This flat part joins the four motors of a small indoor quadcopter and carries everything else. Positions are in mm from the centre of the motor layout, with y to the rear.

- Motors stand on top at (±100, ±78). Each has four M3 screws on a 16 mm circle, at 45 degrees to the line of its arm, and needs 8 mm free in the middle for its shaft clip.
- A leg with a 30 mm round face sits below each motor on the same screws.
- Circuit boards hang below on four M3 screws, 30.5 mm square about the centre.
- Computer posts stand on 3 mm dowels at (±21, -37.5) and (±21, 41.5), each with an M3 screw 10.5 mm further to the rear.
- A plastic housing hangs below on the boards' and posts' screws and bears on the underside. It reaches from y = -43 to 68 and is 59 mm wide at its ends.
- Signal leads pass through near (0, ±28.5).
- Each motor lifts with 14 N; the weight hangs near the middle.
- Keep it light and stiff. The workshop stocks no carbon laminate.
- Five a year.

Stiffness for its mass decides the material. Without carbon laminate I take aluminium 7075-T6, milled from 4 mm plate and black anodised.

The arms are 20 mm wide and run at 34 degrees to x. They widen round the motors and meet in a 39 mm waist. Pockets 2.8 mm deep in the underside leave a 1.2 mm skin. Those in the arms start 20 mm from the motor's centre, so the leg's 30 mm face bears on full thickness.

The waist is the weakest section. Two motors bend it with 2 x 14 x 78 = 2,180 N mm, and its modulus beside the 18 mm pocket is 65 mm³, so it sees 34 MPa. That is far below yield.

The dowel holes are reamed to 2.98 mm for a press fit, and the screw holes are 3.2 mm. Two slots, 16 x 9 mm, let the leads through.

The part in CadQuery (millimetres):

```python
"""Frame plate."""

import math
import cadquery as cq

SIDES = (-1, 1)
M3_CLOSE = 3.2
LEG_H = 66
PLATE_T = 4
PLATE_TOP = LEG_H + PLATE_T
MOTOR_X, MOTOR_Y = 100, 78
ARM_ANGLE, ARM_W, WAIST_R = 34, 20, 22
PAD = [(-27, ARM_W / 2, 30), (2, 16.5, 16), (17.5, 8.5, 9)]  # along the arm, across it, corner radius
NOSE_Y, NOSE_R = -42.5, 20
TAIL_Y, TAIL_W, TAIL_R, TAIL_ROOT_R = 68, 58, 7, 6
MOTOR_PCD, MOTOR_RELIEF = 16, 8  # the usual 16 mm circle of four M3
STACK = 30.5  # the usual square of flight boards
WIRE_WINDOW, WIRE_WINDOW_Y = (16, 9), 28.5
POCKET_DEPTH, POCKET_R = 2.8, 3.5  # pockets in the underside
ARM_POCKET = (20, 84, 14, 8)  # from and to along the arm, and the width at each end
BODY_POCKETS = [(-15, 15, 18, 18), (39, 63, 18, 18)]  # likewise along y
DOWEL_D = 3
DOWEL_PRESS = 0.02
COMPUTER_Y = 2
MODULE_HOLE_X = 21
MODULE_HOLE_Y = 39.5
EAR_Y = 10.5
FEET = [(sx * MODULE_HOLE_X, COMPUTER_Y + sy * MODULE_HOLE_Y) for sy in SIDES for sx in SIDES]
EARS = [(x, y + EAR_Y) for x, y in FEET]


def turn(angle):
    return cq.Location((0, 0, 0), (0, 0, 1), angle)


def arm(sx, sy):
    """The top of a motor pad, with x pointing out along the arm. Its height counts from the ground, LEG_H below the plate's underside; the plate itself is drawn with its underside at z = 0."""
    return cq.Location((sx * MOTOR_X, sy * MOTOR_Y, PLATE_TOP)) * turn(90 + sx * (sy * ARM_ANGLE - 90))


def point_on(place, u, v):
    """The x and y of a point given in the frame of a place."""
    return (place * cq.Location((u, v, 0))).toTuple()[0][:2]


ARMS = [arm(-1, -1), arm(-1, 1), arm(1, 1), arm(1, -1)]  # at (-x, -y), (-x, +y), (+x, +y), (+x, -y)
MOTOR_HOLES = [
    (MOTOR_PCD / 2 * math.cos(math.radians(45 + 90 * k)), MOTOR_PCD / 2 * math.sin(math.radians(45 + 90 * k)))
    for k in range(4)
]
STACK_HOLES = [(sx * STACK / 2, sy * STACK / 2) for sy in SIDES for sx in SIDES]


def rounded_polygon(corners, height):
    """A prism through corners (x, y, radius)."""
    body = cq.Workplane("XY").polyline([(x, y) for x, y, _ in corners]).close().extrude(height)
    for x, y, radius in corners:
        body = body.edges(cq.selectors.NearestToPointSelector((x, y, height / 2))).fillet(radius)
    return body


def plate_blank():
    slope = math.tan(math.radians(ARM_ANGLE))
    half = ARM_W / 2 / math.sin(math.radians(ARM_ANGLE))
    axis_x = lambda y: MOTOR_X - (MOTOR_Y - abs(y)) / slope
    pad = [(u, -v, r) for u, v, r in PAD] + PAD[::-1]
    on_arm = lambda sy: [(*point_on(arm(1, sy), u, v), r) for u, v, r in pad]
    tail_root = MOTOR_Y - (MOTOR_X - half - TAIL_W / 2) * slope
    right = [(axis_x(NOSE_Y) - half, NOSE_Y, NOSE_R), *on_arm(-1), (axis_x(0) + half, 0, WAIST_R), *on_arm(1),
             (TAIL_W / 2, tail_root, TAIL_ROOT_R), (TAIL_W / 2, TAIL_Y, TAIL_R)]
    return rounded_polygon(right + [(-x, y, r) for x, y, r in right[::-1]], PLATE_T)


PLATE_HOLES = [point_on(place, *hole) for place in ARMS for hole in MOTOR_HOLES] + STACK_HOLES + EARS
PLATE_RELIEFS = [point_on(place, 0, 0) for place in ARMS]
PLATE_POCKETS = [(cq.Location((0, 0, -PLATE_TOP)) * place * turn(180), ARM_POCKET) for place in ARMS] + [(turn(90), sizes) for sizes in BODY_POCKETS]


def pocket(start, end, start_w, end_w):
    return rounded_polygon(
        [(start, start_w / 2, POCKET_R), (start, -start_w / 2, POCKET_R), (end, -end_w / 2, POCKET_R), (end, end_w / 2, POCKET_R)],
        POCKET_DEPTH,
    )


plate = (
    plate_blank()
    .copyWorkplane(cq.Workplane("XY"))
    .pushPoints(PLATE_HOLES)
    .circle(M3_CLOSE / 2)
    .cutBlind(PLATE_T)
    .pushPoints(FEET)
    .circle((DOWEL_D - DOWEL_PRESS) / 2)  # reamed
    .cutBlind(PLATE_T)
    .pushPoints(PLATE_RELIEFS)
    .circle(MOTOR_RELIEF / 2)  # room for the shaft's clip
    .cutBlind(PLATE_T)
    .pushPoints([(0, sy * WIRE_WINDOW_Y) for sy in SIDES])
    .slot2D(*WIRE_WINDOW)
    .cutBlind(PLATE_T)
)
for place, sizes in PLATE_POCKETS:
    plate = plate.cut(cq.Workplane(obj=pocket(*sizes).val().moved(place)))

result = plate
```
